- Job: a cross member in the welded chassis of a rail cart. It ties two long sills together and carries one end of a floor plate.
- Datum: the sills' common underside. The sills are 80 mm high, with corners rounded to a radius of 15 mm, and their inner faces are 970 mm apart.
- The floor plate is 10 mm thick, with its underside 12 mm above the datum. Its edge butts against this member over the full 970 mm.
- A second plate, for a power pack, begins 90 mm beyond that edge. The member must fit between the two.
- A 32 mm cable conduit, 640 mm long, runs across the cart under the member and is fixed to it.
- Load: plate, transformer and tray weigh about 100 kg. Take 1 kN at mid-span.
- Indoor workshop, dusty. 30 a year.

The member must fill a 970 mm gap, give the floor plate a face to weld to and stay within 90 mm along the track.

I use 80 x 60 x 6 box in S235, sawn square to 970 mm. Standing 80 high, it is flush with the sills above and below, and its flat underside takes the conduit. It is welded all round, but not with fillets alone. Its sides meet the sills' flat faces over 50 mm; at its top and bottom walls the sills' rounded corners leave a groove, 3 mm wide at the wall's inside and 15 mm at its outside, which is filled in several runs. Its 60 mm width leaves 30 mm to the power pack's plate.

With 1 kN at mid-span and the ends taken as free to turn, the moment is 1,000 x 970 / 4 = 242,500 Nmm. The section modulus is about 30,300 mm³, so the stress is 8 MPa. Strength doesn't set the size; matching the sills does. A closed section also resists twisting when one wheel stands high.

It needs no holes, since everything on it is welded.

The model, in build123d:

```python
"""Narrow member. X runs along it and Y points up; the origin is at its middle, 40 mm above the sills' underside."""

import math
from collections import namedtuple
from build123d import *

BOTTOM = (Align.CENTER, Align.CENTER, Align.MIN)
SIDES = (-1, 1)  # near and far, or open end and post end
CORNERS = [(end, side) for end in SIDES for side in SIDES]
Drill = namedtuple("Drill", "at along d depth tapped reamed", defaults=(False, False))


def hollow(w, h, wall):
    return {"type": "box", "w": w, "h": h, "wall": wall, "r": 1.5 * wall}


def channel(w, h, wall):
    return {"type": "channel", "w": w, "h": h, "wall": wall}


def angle(w, h, wall):
    return {"type": "angle", "w": w, "h": h, "wall": wall}


def flat(w, h):
    return {"type": "rect", "w": w, "h": h}


def pipe(d, wall):
    return {"type": "tube", "d": d, "wall": wall}


def rod(d):
    return {"type": "round", "d": d}


RAIL_Z = 20
CART_W = 1500
END_X = 975  # backs of the end beams
DECK_Z = RAIL_Z + 400
BEAM = channel(140, 60, 10)
BEAM_Y = CART_W / 2 - BEAM["h"]
UNDER_Z = DECK_Z - BEAM["w"]
BEAM_Z = DECK_Z - BEAM["w"] / 2
SILL, SILL_Y = hollow(80, 80, 10), 525  # inner long beams under the tracks
BAY_W = 2 * SILL_Y - SILL["h"]
SILL_OUT, SILL_TOP = SILL_Y + SILL["h"] / 2, UNDER_Z + SILL["w"]
WIDE_MEMBER = hollow(40, 120, 6)
NARROW_MEMBER = hollow(80, 60, 6)
PIVOT_BEAM = hollow(80, 120, 10)
END_STRIP = flat(20, 10)
GROMMET_HOLE = 12
TRACK, BASE_RAIL = channel(100, 50, 10), angle(100, 50, 10)
TRACK_END, TRACK_MOUTH = END_X - END_STRIP["w"], -325  # the rollers drop in at the mouth
TRACK_MID, RAIL_MID = (TRACK_MOUTH - TRACK_END) / 2, (TRACK_MOUTH + TRACK_END) / 2
EYE_BLOCK = flat(40, 25)
EYE_BLOCK_L = 40
HOLDER_X = -325
HOLDER_Z = 330
HOLDER_W = 260
HOLDER_FOOT = 32
HOLDER_SCREW_X = HOLDER_W / 2 + HOLDER_FOOT - 9
STOP_X = 430
SOCKET_X = 335
STOP_Z = 335
PANEL_HOLE = 22.5  # IEC 60947-5-1 buttons and lamps, for panels of 1 to 6 mm
STOP_HOLE, LEGEND_SCREWS = 32, [(s * 21, s * 21) for s in SIDES]  # the stop button is held by its plate and passes the web with its nut
BEACON_X, BEACON_Y, STUD_D = 590, 720, 10
FENCE, STILE, FENCE_BAR = hollow(25, 25, 3), flat(25, 25), rod(18)
BARS, BAR_PITCH = 12, 154
FENCE_L, FENCE_H, FENCE_LOW = (BARS + 1) * BAR_PITCH, 835, DECK_Z + 20  # between the centres of the frame's tubes
FENCE_Z = FENCE_LOW + FENCE_H / 2
FENCE_BOLTS = (-360, 0, 360)
POST_OUT = CART_W / 2 - FENCE["h"]
POST, POST_H = hollow(50, 50, 8), 865
COLUMN, COLUMN_H, COLUMN_X = hollow(120, 60, 8), 1035, 995
COLUMN_Y = POST_OUT - COLUMN["w"] / 2
CROSS_RAIL = hollow(100, 50, 6)
WHEELBASE = 1550
GAUGE = 1200  # between the heads of 15 kg/m rails
WHEEL_W, WHEEL_FLANGE, FLANGE_PLAY = 90, 25, 5
WHEEL_Y = GAUGE / 2 - FLANGE_PLAY - WHEEL_FLANGE + WHEEL_W / 2
AXLE_X = WHEELBASE / 2
HOUSING_OFF = 85
FOOT_L = 270
FOOT_BOLT_X = 108
FOOT_HOLE = 22
PAD = flat(70, 20)
PAD_BOLT_Y, PAD_HOLE = 720, 13.5  # M12 bolts through the side beam's flange set the outer pads, which are then welded
PAD_BOLT_OFF = PAD_BOLT_Y - WHEEL_Y - HOUSING_OFF
INSULATOR, INSULATOR_L = flat(PAD["w"], 4), FOOT_L + 10  # it stands out all round the foot
DOWEL_D = 20
DOWEL_X = 60
DRIVE_PAD = (180, 240, 12)
DRIVE_BOLTS = (140, 190)
BRUSH_HANGER, BRUSH_HANGER_L = angle(80, 80, 8), 230
BRUSH_BOLTS = (220, 250)
SHOE, SHOE_L, SHOE_SCREW_X = flat(40, 16), 115, 41
SHOE_SCREWS, SHOE_TERMINAL = [(SHOE_SCREW_X, 0), (-22, 0)], (-SHOE_SCREW_X, 0)  # X points to the wheel; the pigtail's lug lies on the bare brass at the other end
SWEEPER, SWEEPER_Y, SWEEPER_LOW, SWEEPER_L = channel(60, 30, 5), 630, 75, 315
SWEEPER_BOLTS, BLADE_BOLT_Z = (310, 370), 142
BLADE, BLADE_LOW, BLADE_L, BLADE_BEVEL = flat(49.5, 20), RAIL_Z + 10, 140, 30
ARM = hollow(130, 60, 10)
PIN_U, PIN_V = 850, 35  # end pins, along and across the arm from its centre pin
ARM_SKEW = math.degrees(math.atan2(PIN_V, PIN_U))
ANGLE_LOW = 5
FINGER_GAP, ARM_GAP, CHEEK_T = 25, 30, 12
OUTER_Y = SILL_OUT - TRACK["h"] - FINGER_GAP - ARM["h"] / 2
INNER_Y = OUTER_Y - ARM["h"] - CHEEK_T - ARM_GAP
WELD_GAP = 0.2
THRUST_BEAM = hollow(100, 100, 12)
CROSS_TUBE = pipe(76.1, 8)
BASE_TUBE = pipe(114.3, 12)
REST_PAD, REST_PAD_H = flat(40, 40), 160  # the lowered outer arms lie on these with their upper ends
REST_TILT = math.radians(ANGLE_LOW - ARM_SKEW)
PROP_X = -925
PROP_Z = SILL_TOP - SILL["w"] / 2
PROP_GAP = 2
PROP_OUT = BAY_W / 2 - PROP_GAP
PROP_TUBE = pipe(33.7, 4)
PROP_PIN_D = 25
PROP_BRACKET, PROP_BRACKET_H = flat(40, 20), 50
LOCK_AT = (-80, -70)
RELEASE_Z = 335
RELEASE_HOLE = 12
PLATFORM_FROM, PLATFORM_TO, PLATFORM_W = -1020, 940, 1300  # it passes posts, columns and cross rail at 25 or more, as EN 1570-1 asks for fingers
EDGE = hollow(120, 60, 8)
JOIST = hollow(100, 60, 8)
HEAD_BEAM = hollow(100, 100, 10)
PLATFORM_L = PLATFORM_TO - PLATFORM_FROM
PLATFORM_IN = PLATFORM_W - 2 * EDGE["h"]
STAND_X, STAND_PITCH = -60, 740
STANDS = [STAND_X + k * STAND_PITCH for k in (-1, 0, 1)]
SHORT_STRINGER_L = STANDS[0] - JOIST["h"] / 2 - PLATFORM_FROM - EDGE["h"]
UPPER_TRACK = flat(130, 10)
UPPER_TRACK_L = 575
GUIDE, GUIDE_L, GUIDE_MITRE = flat(60, 6), 460, 25
GUIDE_CHANNEL, GUIDE_CHANNEL_L = channel(40, 20, 5), 540  # behind the guide plate; the tails stay in it at full height
CRADLE = pipe(76.1, 8)
CRADLE_STUD, CRADLE_STUDS, CRADLE_STUD_FIRST, CRADLE_STUD_PITCH = (10, 10, 16, 6.5), 15, -900, 112  # round heads along each tube, against sliding: shank, length, head, height
MAST_X = 830
MAST_W = 120
PLINTH, PLINTH_L = hollow(60, 160, 8), 1260
CRADLE_L = MAST_X - MAST_W / 2 - PLATFORM_FROM
FLAG, FLAG_L = flat(30, 20), 55
MAGNET_DOWN = 35
BOX_HANGER = flat(50, 10)
BOX_HANGER_L = 230
BOX_BOLT_Y, BOX_HANGER_OFF = 70, -10
SENSOR = (75, 40, 40)
SENSOR_PLUG = (15, 25)
SENSOR_PITCH = 50
SENSOR_PLATE, SENSOR_PLATE_L, SENSOR_PLATE_UP = flat(40, 12), 150, 55  # welded to the column; its middle lies this far over the sensor's
SLIDE_BOLTS = (80, 110)
LIMIT_WAY_Z = 400
LOW_LIMIT = (-130, 435)  # sees the outer arm's side at 25, of 40 that are assured, in about the platform's last 90 mm down, and frees the travel
LIMIT_WAY_X = LOW_LIMIT[0] + SENSOR[0] / 2 + SENSOR_PLUG[1] + 22
HIGH_LIMIT = (-366, 394)  # flush with the inside of the near track's web; sees the roller axle's end at 3.5 mm and stops the pump 8 mm early
TOP_SENSOR = (18, 45, 24, 4)  # thread, length, and flats and height of its collar
CONDUIT = pipe(32, 2)
CONDUIT_L = 640
CLEAR = {5: 5.5, 6: 6.6, 8: 9, 10: 11}


def profile(section):
    """A stock section, about the X axis: w along Y, h along Z."""
    kind, wall = section["type"], section.get("wall")
    with BuildSketch(Plane.YZ) as sketch:
        if kind in ("round", "tube"):
            Circle(section["d"] / 2)
            if wall:
                Circle(section["d"] / 2 - wall, mode=Mode.SUBTRACT)
        elif kind == "rect":
            Rectangle(section["w"], section["h"])
        elif kind == "box":
            RectangleRounded(section["w"], section["h"], section["r"])
            RectangleRounded(section["w"] - 2 * wall, section["h"] - 2 * wall, section["r"] - wall, mode=Mode.SUBTRACT)
        else:
            back = (Align.CENTER, Align.MIN) if kind == "channel" else (Align.MIN, Align.MIN)
            Rectangle(section["w"], section["h"], align=back)
            with Locations((0 if kind == "channel" else wall, wall)):
                Rectangle(section["w"] - 2 * wall * (kind == "channel"), section["h"], align=back, mode=Mode.SUBTRACT)
    return sketch.sketch


def drill(holes):
    """Drills the part in hand."""
    for hole in holes:
        with Locations(Plane(hole.at, z_dir=hole.along)):
            Cylinder(hole.d / 2, hole.depth, align=BOTTOM, mode=Mode.SUBTRACT)


def through(points, d, t, tapped=False):
    """Holes through a plate that lies on z = 0."""
    return [Drill((x, y, t), (0, 0, -1), d, t, tapped) for x, y in points]


def grid(dx, dy, x=0, y=0):
    return [(x + i * dx / 2, y + j * dy / 2) for i, j in CORNERS]


Bar = namedtuple("Bar", "section length holes mitres bevels", defaults=((), (0, 0), (0, 0)))
FLANGE_HOLES = [Drill((x, -BEAM["w"] / 2, y - BEAM_Y), (0, 1, 0), d, BEAM["wall"], tapped) for x, y, d, tapped in
                [(BEACON_X, BEACON_Y, STUD_D, True)] + [(e * AXLE_X + s * FOOT_BOLT_X, PAD_BOLT_Y, PAD_HOLE, False) for e, s in CORNERS]]
FAR_BEAM = Bar(BEAM, 2 * END_X, FLANGE_HOLES)
NEAR_BEAM = Bar(BEAM, 2 * END_X, FLANGE_HOLES + through([(SOCKET_X, STOP_Z - BEAM_Z)], PANEL_HOLE, BEAM["wall"]) + through([(STOP_X, STOP_Z - BEAM_Z)], STOP_HOLE, BEAM["wall"])
                + through([(HOLDER_X + s * HOLDER_SCREW_X, HOLDER_Z - BEAM_Z) for s in SIDES] + [(STOP_X + x, STOP_Z - BEAM_Z + y) for x, y in LEGEND_SCREWS], 6, BEAM["wall"], True))
LIMIT_HOLES = (through([(RAIL_MID - LOW_LIMIT[0] + s * SENSOR_PITCH / 2, LOW_LIMIT[1] - SILL_TOP) for s in SIDES], 5, BASE_RAIL["wall"], True)
               + through([(RAIL_MID - LIMIT_WAY_X, LIMIT_WAY_Z - SILL_TOP)], GROMMET_HOLE, BASE_RAIL["wall"]))
TRACK_HOLES = through([(TRACK_MID - HIGH_LIMIT[0], HIGH_LIMIT[1] - SILL_TOP - TRACK["w"] / 2)], TOP_SENSOR[0], TRACK["wall"], True)  # both tracks are drilled alike
STUD_XS = [CRADLE_STUD_FIRST + k * CRADLE_STUD_PITCH for k in range(CRADLE_STUDS)]
STUD_HOLES = [Drill((x - PLATFORM_FROM - CRADLE_L / 2, 0, CRADLE["d"] / 2), (0, 0, -1), CRADLE_STUD[0] + WELD_GAP, CRADLE_STUD[1]) for x in STUD_XS]
DOWELS = [(s * DOWEL_X, 0) for s in SIDES]
FOOT_HOLES = [(s * FOOT_BOLT_X, 0) for s in SIDES]
END_BEAM = Bar(BEAM, CART_W, through([(s * SWEEPER_Y, z - BEAM_Z) for s in SIDES for z in SWEEPER_BOLTS], 10, BEAM["wall"], True)
               + through([(0, RELEASE_Z - BEAM_Z)], RELEASE_HOLE, BEAM["wall"]))  # both are drilled alike


def bar_holes(section, points, d, tapped=False, reamed=False):
    """Holes through the thickness of a flat bar."""
    return [Drill((x, y, section["h"] / 2), (0, 0, -1), d, section["h"], tapped, reamed) for x, y in points]


def tapped_bar(section, length, points, d):
    return Bar(section, length, bar_holes(section, points, d, tapped=True))


def fence_post(section, height, off):
    """An upright with tapped holes for a fence in its -Y wall."""
    return Bar(section, height, [Drill((FENCE_Z + z - DECK_Z - height / 2, -section["w"] / 2, off), (0, 1, 0), 8, section["wall"], True) for z in FENCE_BOLTS])


PAD_BOLT_HOLES = bar_holes(PAD, [(s * FOOT_BOLT_X, PAD_BOLT_OFF) for s in SIDES], 12, tapped=True)  # the inner pads are drilled alike
PAD_SEAT_HOLES = bar_holes(PAD, FOOT_HOLES, 16, tapped=True) + bar_holes(PAD, DOWELS, DOWEL_D, reamed=True)
BARS_CUT = {  # every piece that is a sawn length of stock
    "near_beam": NEAR_BEAM, "far_beam": FAR_BEAM, "end_beam": END_BEAM,
    "sill": Bar(SILL, 2 * END_X, [Drill((PROP_X, 0, SILL["h"] / 2), (0, 0, -1), PROP_PIN_D, SILL["h"])]),
    "wide_member": Bar(WIDE_MEMBER, BAY_W),
    "narrow_member": Bar(NARROW_MEMBER, BAY_W),
    "pivot_beam": Bar(PIVOT_BEAM, BAY_W, bar_holes(PIVOT_BEAM, [(0, RELEASE_Z - UNDER_Z - PIVOT_BEAM["w"] / 2)], RELEASE_HOLE)),
    "end_strip": Bar(END_STRIP, 2 * SILL_OUT),
    "lower_track": Bar(TRACK, TRACK_MOUTH + TRACK_END, TRACK_HOLES),
    "near_base_rail": Bar(BASE_RAIL, TRACK_END - TRACK_MOUTH, LIMIT_HOLES),
    "far_base_rail": Bar(BASE_RAIL, TRACK_END - TRACK_MOUTH),
    "housing_pad": Bar(PAD, FOOT_L, PAD_BOLT_HOLES + PAD_SEAT_HOLES),
    "drive_pad": tapped_bar(flat(DRIVE_PAD[0], DRIVE_PAD[2]), DRIVE_PAD[1], grid(*reversed(DRIVE_BOLTS)), 10),
    "insulating_plate": Bar(INSULATOR, INSULATOR_L, bar_holes(INSULATOR, FOOT_HOLES, FOOT_HOLE) + bar_holes(INSULATOR, DOWELS, DOWEL_D + 0.5)),
    "box_hanger": tapped_bar(BOX_HANGER, BOX_HANGER_L, [(s * BOX_BOLT_Y - BOX_HANGER_OFF, 0) for s in SIDES], 8),
    "eye_block": tapped_bar(EYE_BLOCK, EYE_BLOCK_L, [(0, 0)], 12),
    "sensor_plate": tapped_bar(SENSOR_PLATE, SENSOR_PLATE_L, [(x - SENSOR_PLATE_UP, 0) for x in SLIDE_BOLTS], 8),
    "conduit": Bar(CONDUIT, CONDUIT_L),
    "rest_pad": Bar(REST_PAD, REST_PAD_H, bevels=(0, math.degrees(REST_TILT))),
    "prop_tube": Bar(PROP_TUBE, 2 * PROP_OUT),
    "prop_bracket": tapped_bar(PROP_BRACKET, PROP_BRACKET_H, [(PROP_Z + LOCK_AT[1] - UNDER_Z + PROP_BRACKET_H / 2, 0)], 16),
    "corner_post": fence_post(POST, POST_H, 0),
    "near_column": fence_post(COLUMN, COLUMN_H, COLUMN_X - FENCE_L / 2),
    "far_column": fence_post(COLUMN, COLUMN_H, FENCE_L / 2 - COLUMN_X),
    "cross_rail": Bar(CROSS_RAIL, 2 * COLUMN_Y - COLUMN["w"]),
    "fence_rail": Bar(FENCE, FENCE_L, mitres=(-45, 45)),
    "fence_stile": Bar(STILE, FENCE_H, [Drill((z, 0, FENCE["h"] / 2), (0, 0, -1), CLEAR[8], FENCE["h"]) for z in FENCE_BOLTS], (-45, 45)),
    "fence_bar": Bar(FENCE_BAR, FENCE_H - FENCE["w"]),
    "collector_hanger": Bar(BRUSH_HANGER, BRUSH_HANGER_L, through([(0, UNDER_Z - z) for z in BRUSH_BOLTS], 8, BRUSH_HANGER["wall"], True)),
    "collector_shoe": Bar(SHOE, SHOE_L, bar_holes(SHOE, SHOE_SCREWS, 6, tapped=True) + bar_holes(SHOE, [SHOE_TERMINAL], 8, tapped=True)),
    "sweeper_arm": Bar(SWEEPER, SWEEPER_L, [Drill((z - SWEEPER_LOW - SWEEPER_L / 2, 0, SWEEPER["wall"]), (0, 0, -1), CLEAR[10], SWEEPER["wall"]) for z in SWEEPER_BOLTS]
                       + [Drill((BLADE_BOLT_Z - SWEEPER_LOW - SWEEPER_L / 2, SWEEPER["w"] / 2, SWEEPER["h"] / 2), (0, -1, 0), CLEAR[8], SWEEPER["w"])]),
    "sweeper_blade": Bar(BLADE, BLADE_L, [Drill((BLADE_BOLT_Z - BLADE_LOW - BLADE_L / 2, BLADE["w"] / 2, 0), (0, -1, 0), 8.2, BLADE["w"])], bevels=(BLADE_BEVEL, 0)),
    "thrust_beam": Bar(THRUST_BEAM, 2 * INNER_Y - ARM["h"]),
    "cross_tube": Bar(CROSS_TUBE, 2 * INNER_Y - ARM["h"]),
    "base_tube": Bar(BASE_TUBE, 2 * OUTER_Y - ARM["h"] - 2 * CHEEK_T),
    "side_edge": Bar(EDGE, PLATFORM_L - EDGE["h"], bevels=(-45, 45)),
    "end_edge": Bar(EDGE, PLATFORM_W - EDGE["h"], bevels=(-45, 45)),
    "head_beam": Bar(HEAD_BEAM, PLATFORM_IN),
    "joist": Bar(JOIST, PLATFORM_IN),
    "stringer": Bar(JOIST, STAND_PITCH - JOIST["h"]),
    "short_stringer": Bar(JOIST, SHORT_STRINGER_L),

    "upper_track": Bar(UPPER_TRACK, UPPER_TRACK_L),
    "guide_plate": Bar(GUIDE, GUIDE_L, mitres=(0, GUIDE_MITRE)),
    "guide_channel": Bar(GUIDE_CHANNEL, GUIDE_CHANNEL_L),
    "cradle_tube": Bar(CRADLE, CRADLE_L, STUD_HOLES),
    "plinth": Bar(PLINTH, PLINTH_L),
    "sensor_flag": tapped_bar(FLAG, FLAG_L, [(FLAG_L / 2 - MAGNET_DOWN, 0)], 5),
}
bar = BARS_CUT["narrow_member"]

with BuildPart() as part:
    extrude(profile(bar.section), bar.length / 2 + 100, both=True)
    for end, mitre, bevel in zip(SIDES, bar.mitres, bar.bevels):
        slope = Vector(1, -math.tan(math.radians(mitre)), -math.tan(math.radians(bevel)))
        split(bisect_by=Plane((end * bar.length / 2, 0, 0), z_dir=slope * -end))
    drill(bar.holes)

result = part.part
```
